The last link of a desktop arm, a 20 x 20 profile with 6 mm slots, needs a root that a belt can turn about the wrist. An 8 mm shaft is to be clamped in this root and turns in the forearm's bearings. Measured from the seat of the shaft's screw, which lies 1.2 beyond the shaft's own end, the middle of the 6 mm wide 2GT belt is at 8.5, the profile's middle at 15, and the inner ring of the first forearm bearing at 26; that ring is 11.5 across, and nothing else there may be touched. The pulley has 64 teeth and the profile begins 22.5 from the axis. From 18 to 26 the forearm carries a stop block, 120 degrees wide, between radii 10 and 14.5, facing back along the forearm. Bends end at 95 degrees either way. The belt can deliver 0.86 N m. Quantity: 50 a year.

Everything turns with the shaft here, so there are no bearings, only a reamed 8.03 bore through the full 26 mm, squeezed end to end by the shaft's screw. The last millimetre steps down to 11 diameter and touches only the bearing's inner ring.

The belt leaves 5 mm for the plate that joins pulley and profile. With 20 mm of width it sees 0.86 / (5 x 20² / 6 mm³) = 2.6 MPa from the belt, which PA12 carries easily. A sideways push is worse, for it bends the plate over its 5 mm: 10 N, 100 mm out along the profile, give 1 / (20 x 5² / 6 mm³) = 12 MPa, about a quarter of PA12's strength. Two 2.85 mm tabs hold the profile with four M5 screws in its slots, and the plate runs out to 3 between them.

A 16 mm boss spans the gap to the forearm inside the stop block. On it stands a lug 50 degrees wide, which gives 180 - 60 - 25 = 95 degrees each way. It is printed from nylon powder for the sake of the 2 mm teeth.

CAD program (CadQuery, mm):

```python
"""Hand bracket. The wrist shaft is clamped in it"""

import math
import cadquery as cq

LEAD_IN, FORK_LEAD_IN = 0.4, 0.8
PRINT_PLAY = 0.3  # where a print slips over its mate
GAP = 1  # between parts that turn past each other
PITCH, PITCH_LINE = 2, 0.254
BELT_TOOTH_R = 0.56
TOOTH_DEPTH, FLANK_R, FLANK_OFF, TIP_ROUND, GROOVE_PLAY = 0.75, 1, 0.4, 0.15, 0.05  # the 2GT form
BIG_TEETH = 64
TRACK, RIM, DISC_D = 7, 1, 41
M5_CLEAR = 5.3
WEB_D = 16
HUB_PCD, HUB_HOLE = 25, 3.2
TURRET_W, CHEEK_T = 80, 9.5
CHEEK_Y = TURRET_W / 2 - CHEEK_T
LINK_W = 20
LINK_START = 22.5
TAB_T, TAB_L, PLATE_T = 3, 25, 3
TAB_W, FORK_W = LINK_W + 2 * TAB_T, LINK_W + PRINT_PLAY
TAB_HOLES = (28, 43)
PLATE_HOLES = (25, 40)
NECK_ROUND = 1
HAND_NECK = 5
WRIST_LUG = (25, 13.5, 8)
RELAY_Y = CHEEK_Y - GAP
OUTER_TRACK = RELAY_Y - RIM - TRACK / 2
INNER_TRACK = OUTER_TRACK - TRACK - RIM
FORE_Y = -OUTER_TRACK - TRACK / 2
WRIST_TRACK = INNER_TRACK - TRACK - RIM
HAND_PLATE_Y = WRIST_TRACK + TRACK / 2 + HAND_NECK
HAND_W = HAND_PLATE_Y - FORE_Y - LINK_W
SPACER_D = 11
SLIP_D = 8.03


def polar(r, angle, start=(0, 0)):
    return start[0] + r * math.cos(math.radians(angle)), start[1] + r * math.sin(math.radians(angle))


def tip_r(teeth):
    return teeth * PITCH / math.tau - PITCH_LINE


def toothed(teeth, z, height):
    """A 2GT pulley: each groove has a round bottom, flanks that open toward its mouth, and rounded lips."""
    tip, crown, flank = tip_r(teeth), BELT_TOOTH_R + GROOVE_PLAY, FLANK_R + GROOVE_PLAY
    centre = tip - TOOTH_DEPTH + BELT_TOOTH_R
    x, y = polar(crown, math.degrees(math.atan2(FLANK_OFF, centre - tip)), (centre, 0))
    mouth = flank - FLANK_OFF
    groove = (
        cq.Workplane("XY", origin=(0, 0, z))
        .moveTo(x, y)
        .threePointArc((centre - crown, 0), (x, -y))
        .radiusArc((tip, -mouth), -flank)
        .lineTo(tip + 1, -mouth)
        .lineTo(tip + 1, mouth)
        .lineTo(tip, mouth)
        .radiusArc((x, y), -flank)
        .close()
        .extrude(height)
        .val()
    )
    grooves = cq.Workplane("XY").polarArray(0, 0, 360, teeth).eachpoint(lambda loc: groove.moved(loc))
    return (
        cq.Workplane("XY", origin=(0, 0, z))
        .circle(tip)
        .extrude(height)
        .cut(grooves)
        .edges("|Z")
        .filter(lambda e: math.hypot(e.Center().x, e.Center().y) > tip - GROOVE_PLAY)
        .fillet(TIP_ROUND)
    )


def sector(inner, outer, start, end, z, height):
    """Part of a ring, between two angles."""
    middle = (start + end) / 2
    return (
        cq.Workplane("XY", origin=(0, 0, z))
        .moveTo(*polar(inner, start))
        .lineTo(*polar(outer, start))
        .threePointArc(polar(outer, middle), polar(outer, end))
        .lineTo(*polar(inner, end))
        .threePointArc(polar(inner, middle), polar(inner, start))
        .close()
        .extrude(height)
    )


def turned(*points):
    """A half section (radius, z), revolved about Z."""
    return cq.Workplane("XZ").polyline(points).close().revolve(360, (0, 0, 0), (0, 1, 0))


def shaft_bore(start, end):
    """The bore of a piece in which a shaft is clamped."""
    r = SLIP_D / 2
    return turned((0, start), (r + LEAD_IN, start), (r, start + LEAD_IN), (r, end - LEAD_IN), (r + LEAD_IN, end), (0, end))


def tabs(z, height):
    """The two tabs of a root bracket. The link slips between them, and the screws take up the play."""
    inner, outer, end = FORK_W / 2, TAB_W / 2, LINK_START + TAB_L
    return (
        cq.Workplane("XY", origin=(0, 0, z))
        .polyline([
            (LINK_START, inner), (end - FORK_LEAD_IN, inner), (end, inner + FORK_LEAD_IN), (end, outer),
            (LINK_START + LEAD_IN, outer), (LINK_START, outer - 2 * LEAD_IN),
        ])
        .close()
        .extrude(height)
        .mirror("XZ", union=True)
    )


def tab_holes(z):
    return cq.Workplane("XZ").pushPoints([(x, z) for x in TAB_HOLES]).circle(M5_CLEAR / 2).extrude(TAB_W, both=True)


def hub_holes(height):
    return cq.Workplane("XY").polarArray(HUB_PCD / 2, 0, 360, 4).circle(HUB_HOLE / 2).extrude(height)


neck = HAND_NECK
width = HAND_W

rim_z, end = neck + TRACK, LINK_START + TAB_L
plate = (
    cq.Workplane("XY")
    .circle(DISC_D / 2)
    .extrude(neck)
    .union(cq.Workplane("XY").box(end, LINK_W, neck, centered=(False, True, False)))
    .union(
        cq.Workplane("XY", origin=(LINK_START + LEAD_IN, 0, 0))
        .box(TAB_L - LEAD_IN, TAB_W, neck, centered=(False, True, False))
    )
    .edges("|Z")
    .filter(lambda e: abs(abs(e.Center().y) - LINK_W / 2) < 0.01)
    .fillet(NECK_ROUND)
    .cut(cq.Workplane("XY").pushPoints([(x, 0) for x in PLATE_HOLES]).circle(M5_CLEAR / 2).extrude(neck))
)

# the neck alone takes a sideways push; beyond it the tabs help, and the plate runs out thin
rise = neck - PLATE_T
run_out = (
    cq.Workplane("XZ")
    .moveTo(LINK_START, 0)
    .radiusArc((end, rise), -(TAB_L**2 + rise**2) / (2 * rise))
    .lineTo(end, -1)
    .lineTo(LINK_START, -1)
    .close()
    .extrude(TAB_W, both=True)
)

bracket = (
    plate.cut(run_out)
    .union(toothed(BIG_TEETH, neck, TRACK))
    .union(cq.Workplane("XY", origin=(0, 0, rim_z)).circle(DISC_D / 2).extrude(RIM))
    .cut(hub_holes(width))
)

# a boss reaches across to the inner ring of the forearm's first bearing, and carries the lug of the wrist's stops
boss = turned(
    (0, rim_z), (WEB_D / 2, rim_z), (WEB_D / 2, width - GAP), (SPACER_D / 2, width - GAP), (SPACER_D / 2, width), (0, width)
)
arc, outer, height = WRIST_LUG
bracket = bracket.union(boss).union(sector(SPACER_D / 2, outer, -arc, arc, width - height, height - GAP))

result = (
    bracket.union(tabs(neck, LINK_W))
    .cut(tab_holes(neck + LINK_W / 2))
    .cut(shaft_bore(0, width))
)
```
